Datum: the upright hinge axis, at the fish's centre line.

- Holds the tail fin of a robotic fish and lets it trail from side to side, 18 degrees each way.
- Hinge: 3 mm steel pin in a fork 13 mm high; lugs of 8.5 mm radius above and below. Two flanged plastic bushes run on the pin: 4.5 mm outside, 5 mm long, flange 7.5 x 0.75 mm.
- Stop: 9 to 11 mm ahead of the axis, a window 13 mm high in the stalk. Its sides lean out at 18 degrees and pass 2 mm from the axis.
- Centring: two silicone rings hooked 43 mm ahead, 3.5 mm above and below the centre line. Each pulls 4 N when stretched over 28 mm.
- Fin: 3 mm acrylic, root edge 12 mm aft, two 3.4 mm holes 17 mm aft and 4.5 mm up and down.
- Outside: carries on the stalk's oval, which 1 mm aft of the axis is 19.4 mm wide and reaches 15.5 mm up and 14 mm down.
- Load: 20 N on the blade, 35 mm aft.
- Fresh water; 20 a year.

A thin tiller, a hooked horn and a smooth tail end in one small piece suit sintered PA12, which is also tough enough to knock against a stop.

The tongue is 11 mm high and 8 mm in radius. With both bush flanges it fills 12.5 mm of the 13 mm fork. Its bore is reamed for the bushes after printing.

The tiller is 4 mm wide, so its sides lie flat on the window's at 18 degrees. The blade's 20 N gives 0.7 N m, or 70 N at the stop, 10 mm from the axis. That is only 2 mm beyond the tongue, so the tiller, 5 mm high, bends with 70 x 2 / 13.3 = 11 MPa.

A horn 15 mm ahead of the axis holds one ring above the tiller and one below. At full swing they pull the fin back with about 0.05 N m.

The fin slides into a 3.2 mm slot and is held by two sunk M3 screws in inserts.

The part in CadQuery (millimetres):

```python
"""Fin clamp. x runs to starboard, y up from the centre line and z aft from the fish's nose; the hinge axis stands at z = 478."""

import cadquery as cq

STALK_S = 439
STALK_ROWS = [(STALK_S, 23, 38, -31), (449, 19.5, 31.5, -26.5), (459, 15.5, 25, -21.5), (469, 12, 19, -17), (479, 9.7, 15.5, -14),
              (488, 8.7, 14, -13), (497, 7.5, 13.5, -12.5), (506, 3.5, 12.5, -12)]
FIN_SLOT = 3.2
FIN_BACK_S = 516
FIN_HINGE_S = 478
KNUCKLE_R = 8.5
KNUCKLE_GAP = 0.5
KNUCKLE_RELIEF = 4
TONGUE_H = 11
FIN_BUSH = (4.5, 5, 7.5, 0.75)  # outside, length, flange and its thickness
TILLER_L = 15
TILLER_W = 4
TILLER_H = 5
HORN_D = 3.5
HORN_HEAD_D = 5.5
HORN_HEAD_T = 1
FIN_ROOT_S = 490
FIN_SCREW_S = 495
FIN_SCREW_Y = 4.5
FIN_SCREW_X = 5.5
FIN_INSERT_L = 3
SIDES = (1, -1)


def tail_oval(row):
    """An elliptical wire across the hull."""
    station, half, top, bottom = row
    plane = cq.Plane(origin=(0, (top + bottom) / 2, station), xDir=(0, -1, 0), normal=(0, 0, 1))
    return cq.Workplane(plane).ellipse((top - bottom) / 2, half).val()


def block(width, height, start, end):
    """A box centred on the z axis, from station start to station end."""
    return cq.Workplane("XY", origin=(0, 0, start)).box(width, height, end - start, centered=(True, True, False))


def upright(diameter, length):
    """A cylinder on the hinge axis."""
    return cq.Workplane("XZ", origin=(0, 0, FIN_HINGE_S)).circle(diameter / 2).extrude(length / 2, both=True)


def horn(s):
    """An upright pin for the two elastic bands, with a head at each end."""
    end = TONGUE_H / 2
    half = [(0, end), (HORN_HEAD_D / 2, end), (HORN_HEAD_D / 2, end - HORN_HEAD_T), (HORN_D / 2, end - HORN_HEAD_T)]
    return (
        cq.Workplane("XY", origin=(0, 0, s))
        .polyline([*half, *[(r, -y) for r, y in half[::-1]]])
        .close()
        .revolve(360, (0, 0, 0), (0, 1, 0))
    )


clamp = (
    cq.Workplane(obj=cq.Solid.makeLoft([tail_oval(row) for row in STALK_ROWS]))
    .cut(block(60, 90, STALK_S - 1, FIN_HINGE_S + KNUCKLE_RELIEF))
    .cut(upright(2 * (KNUCKLE_R + KNUCKLE_GAP), 60))
    .union(upright(2 * (KNUCKLE_R - KNUCKLE_GAP), TONGUE_H))
    .union(block(11, TONGUE_H, FIN_HINGE_S, FIN_ROOT_S))
)

# Tiller, with a horn for the bands
clamp = (
    clamp.union(block(TILLER_W, TILLER_H, FIN_HINGE_S - TILLER_L - TILLER_W / 2 - 0.5, FIN_HINGE_S))
    .union(horn(FIN_HINGE_S - TILLER_L))
    .cut(upright(FIN_BUSH[0], TONGUE_H))
    .cut(block(FIN_SLOT, 60, FIN_ROOT_S, FIN_BACK_S))
)

# Screws from the port side, with room for their heads out through the hull
screw_seat = cq.Workplane(cq.Plane(origin=(-FIN_SCREW_X, 0, FIN_SCREW_S), xDir=(0, 1, 0), normal=(-1, 0, 0)))
screws = [(j * FIN_SCREW_Y, 0) for j in SIDES]
clamp = (
    clamp.copyWorkplane(screw_seat)
    .pushPoints(screws)
    .circle(6.8 / 2)
    .cutBlind(FIN_SCREW_X)
    .copyWorkplane(screw_seat)
    .pushPoints(screws)
    .cskHole(4.8, 6.8, 90, FIN_SCREW_X)  # wide enough to pass the insert's knurl
    .copyWorkplane(screw_seat)
    .pushPoints(screws)
    .hole(4, FIN_SCREW_X + FIN_SLOT / 2 + FIN_INSERT_L + 0.5)
)

result = clamp
```
